Please design the rear wall of a small tape-guided vehicle's base. Datum: middle of its outer face at floor level, x to the right seen from outside, z up, mm.

The base is 450 wide and runs from z 15 to 170. The side walls end behind this wall; their top flanges are 28 wide. On top rest a 20.6 wide rack rail, flush with the outer face, and a deck that starts 21.6 in and presses with up to 380 N along its 407 width.

It holds:
- a window face 35.4 × 94.4, round below, centred at z 107.5
- two round-ended light faces 85.4 × 16.4 at x ±131, z 139
- M16 probes at x ±62 and ±201, z 139
- at z 92.5: 22 mm switch at x 150, 22 mm buzzer at x −201, M16 socket at x −150
- a bumper on M3 screws at x ±60 and ±180, z 27, with its plugged lead at x 0

Cables of the rack pass the top at x ±213, 12 in. Indoors; 200 a year.

The wall has to close the base, carry the deck's edge and hold a row of bought fittings. One sheet of 1.52 mm DC01 does all three, laser cut and folded once.

The top flange is 37 mm wide. The rail and its gap use 21.6 mm, which leaves 15 mm under the deck. With 380 N at its free edge, 35 mm from the wall, spread over 407 mm, the flange sees 380 × 35/(407 × 1.52²/6) = 85 MPa. Its ends are mitred to meet the side flanges, and the 12 mm cable holes lie across those seams.

The wall runs the full 450 mm, so it covers the side walls' ends.

Openings are 0.6 mm larger than the window and light faces. Holes are 22.3 mm for the 22 mm units and 16.3 mm for M16. Four 4.2 mm holes take pressed-in M3 nuts for the bumper, and a 23 × 22 mm slot passes its lead and plug.

CAD program (CadQuery, mm):

```python
"""Rear panel."""

import cadquery as cq

T_PANEL, R_PANEL = 1.52, 1.5
SEAM = 0.2  # between folded edges that meet
CLINCH = {3: (4.2, 6.3, 1.5), 4: (5.4, 7.9, 2), 5: (6.4, 8.7, 2)}  # hole, body diameter, body height
WIDTH = 450
CLEARANCE = 15  # from the floor to the base's underside
DECK_Z = 170
END_FLANGE = 37
RISER_INSET, RISER_D = 12, 12  # cable hole under each post, which passes a lead's plug
LAMP_X, LAMP_Z, LAMP_W, LAMP_H = 131, 139, 86, 17
PROBE_XS = (-201, -62, 62, 201)
PROBE_HOLE = 16.3
WINDOW_W, WINDOW_H, WINDOW_TOP = 36, 95, 155
SLOT_W, SLOT_H, SLOT_Z = 23, 22, 33
LOW_BUTTON_X, CONTROL_Z = 201, 92.5
BUTTON_HOLE = 22.3
SERVICE_X = 150  # main switch, and charging socket at -SERVICE_X; the buzzer is at -LOW_BUTTON_X
BUMPER_Z = 27
CARRIER_SCREW_XS = (-180, -60, 60, 180)
SIDES = (1, -1)


def wall(length, span, flange):
    """A wall of the base, `length` long on a side that is `span` long, with its mitred top flange. Its outer face is y = 0."""
    fold = R_PANEL + T_PANEL
    half = span / 2 - fold - SEAM
    sheet = cq.Workplane("XY", origin=(0, 0, CLEARANCE)).box(
        length, T_PANEL, DECK_Z - CLEARANCE - fold, centered=(True, False, False)
    )
    top = (
        cq.Workplane("YZ")
        .moveTo(flange, DECK_Z)
        .lineTo(fold, DECK_Z)
        .tangentArcPoint((0, DECK_Z - fold), relative=False)
        .lineTo(0, DECK_Z - 2 * fold)
        .lineTo(T_PANEL, DECK_Z - 2 * fold)
        .lineTo(T_PANEL, DECK_Z - fold)
        .tangentArcPoint((fold, DECK_Z - T_PANEL), relative=False)
        .lineTo(flange, DECK_Z - T_PANEL)
        .close()
        .extrude(half, both=True)
    )
    corners = (
        cq.Workplane("XY", origin=(0, 0, DECK_Z))
        .polyline([(half, fold), (half, flange), (half - flange + fold, flange)])
        .close()
        .extrude(-T_PANEL)
        .moveTo(span / 2 - RISER_INSET, RISER_INSET)
        .circle(RISER_D / 2)
        .extrude(-T_PANEL)
        .mirror("YZ", union=True)
    )
    return sheet.union(top).cut(corners)


def end_wall():
    """What both end panels share: window, light slots, probe holes, and the bumper's slot and fixings."""
    window_bottom = WINDOW_TOP - WINDOW_H
    window_r = WINDOW_W / 2
    return (
        wall(WIDTH, WIDTH, END_FLANGE)
        .copyWorkplane(cq.Workplane("XZ"))
        # The sensor window, square above and round below
        .moveTo(-window_r, WINDOW_TOP)
        .lineTo(window_r, WINDOW_TOP)
        .lineTo(window_r, window_bottom + window_r)
        .threePointArc((0, window_bottom), (-window_r, window_bottom + window_r))
        .close()
        .pushPoints([(s * LAMP_X, LAMP_Z) for s in SIDES])
        .slot2D(LAMP_W, LAMP_H)
        .pushPoints([(x, LAMP_Z) for x in PROBE_XS])
        .circle(PROBE_HOLE / 2)
        .pushPoints([(0, SLOT_Z)])
        .rect(SLOT_W, SLOT_H)
        .pushPoints([(x, BUMPER_Z) for x in CARRIER_SCREW_XS])
        .circle(CLINCH[3][0] / 2)
        .cutBlind(-T_PANEL)
    )


result = (
    end_wall()
    .copyWorkplane(cq.Workplane("XZ"))
    .pushPoints([(SERVICE_X, CONTROL_Z), (-LOW_BUTTON_X, CONTROL_Z)])
    .circle(BUTTON_HOLE / 2)
    .pushPoints([(-SERVICE_X, CONTROL_Z)])
    .circle(PROBE_HOLE / 2)
    .cutBlind(-T_PANEL)
)
```
